- Connects a small planetary reducer to the cardan joint below it, which turns a robot's gripper.
- Datum: the reducer's output face, pointing down. It has a 20 mm recess 6 mm deep, four M5 threads on a 31.5 mm circle, and a 5 mm dowel hole on that circle midway between two of them.
- Cardan hub: 10 mm bore, 15 mm long, with a clamp screw and a 3 mm keyway. Its end is 28 mm across and butts against this part.
- The keyway must line up with the dowel hole, as it sets the phase of two joints.
- Nothing may be pressed or hammered against the reducer.
- Torque: 6 N m in a brake stop. The joint leans up to 42° and adds 5.4 N m of bending.
- Wiped surroundings; 100 a year.

Every face that must run true is round and on one axis, so this is a turned piece, in stainless 303 because it hangs open over food.

The stub is 9.98 mm thick and 15 mm long, to fill the cardan's bore. At its root, clear of the keyseat, bending gives 5,400 / 98 = 55 MPa and torsion 6,000 / 195 = 31 MPa, or 77 MPa together. That is well under the steel's yield.

On the other side a 19.98 mm pilot, 4 mm high, centres the 46 mm flange. The cardan's 28 mm end lies partly over the four screws, so they are countersunk; the 6 mm flange leaves 3 mm under the cones.

A reamed 3 mm hole takes the shank of a stepped dowel. It is pressed in on the bench, and its head only slides into the reducer. The keyseat, 1.8 mm deep, is milled on the same side as this hole.

The model, in CadQuery:

```python
"""Drive flange. z = 0 is the centre of the cardan's cross, 34 mm below the reducer's output face, and z points up to the reducer."""

import cadquery as cq

CLEAR = {3: 3.4, 4: 4.5, 5: 5.5, 6: 6.6, 8: 9, 10: 11, 12: 13.5}
DOWEL_TIGHT = 0.015  # a hole that keeps its m6 pin is reamed so much under size
TURN_REDUCER = dict(out_circle=31.5, out_screw=5, recess=20, dowel=5)
DOWEL_STEP = 2
FORK_DEEP = 13
CARDAN_END = 28
STUB_PLAY = 0.02
STUB_KEY = 3
STUB_KEY_LONG = 10
STUB_KEY_DEEP = 1.8
YOKE_D = 46
YOKE_FLANGE = 6
SHAFT_D = 10


def dowel_seat(s):
    """The reamed hole for the shank of an output's diamond dowel."""
    return s["dowel"] - DOWEL_STEP - DOWEL_TIGHT


def parallel_key(plane, wide, long):
    """DIN 6885, form A; it also gives the shape of its seat."""
    return cq.Workplane(plane).slot2D(long, wide, 90).extrude(wide)


def stub_section(*body):
    """The stub that is keyed and clamped in a cardan's hub; the body goes on from its shoulder."""
    r = (SHAFT_D - STUB_PLAY) / 2
    points = [(0, FORK_DEEP), (r - 0.5, FORK_DEEP), (r, FORK_DEEP + 0.5), (r, CARDAN_END), *body]
    return cq.Workplane("XZ").polyline(points).close()


def drive_flange_section():
    r, pilot, top = YOKE_D / 2, TURN_REDUCER["recess"] / 2 - 0.01, CARDAN_END + YOKE_FLANGE
    return stub_section((r, CARDAN_END), (r, top), (pilot, top), (pilot, top + 3.4), (pilot - 0.6, top + 4), (0, top + 4))


screw = TURN_REDUCER["out_screw"]
out_radius = TURN_REDUCER["out_circle"] / 2
stub_key_at = cq.Plane.named("YZ", origin=(SHAFT_D / 2 - STUB_KEY_DEEP, 0, (FORK_DEEP + CARDAN_END) / 2))

flange = (
    drive_flange_section()
    .revolve(360, (0, 0, 0), (0, 1, 0))
    # ISO 10642 screws, with their heads on the cardan's side
    .copyWorkplane(cq.Workplane("YX", origin=(0, 0, CARDAN_END)))
    .polarArray(out_radius, 45, 360, 4)
    .cskHole(CLEAR[screw], 2 * 1.12 * screw, 90)
    # the dowel's hole
    .copyWorkplane(cq.Workplane("XY", origin=(0, 0, CARDAN_END + YOKE_FLANGE)))
    .pushPoints([(out_radius, 0)])
    .hole(dowel_seat(TURN_REDUCER))
    .cut(parallel_key(stub_key_at, STUB_KEY, STUB_KEY_LONG))
)

result = flange
```
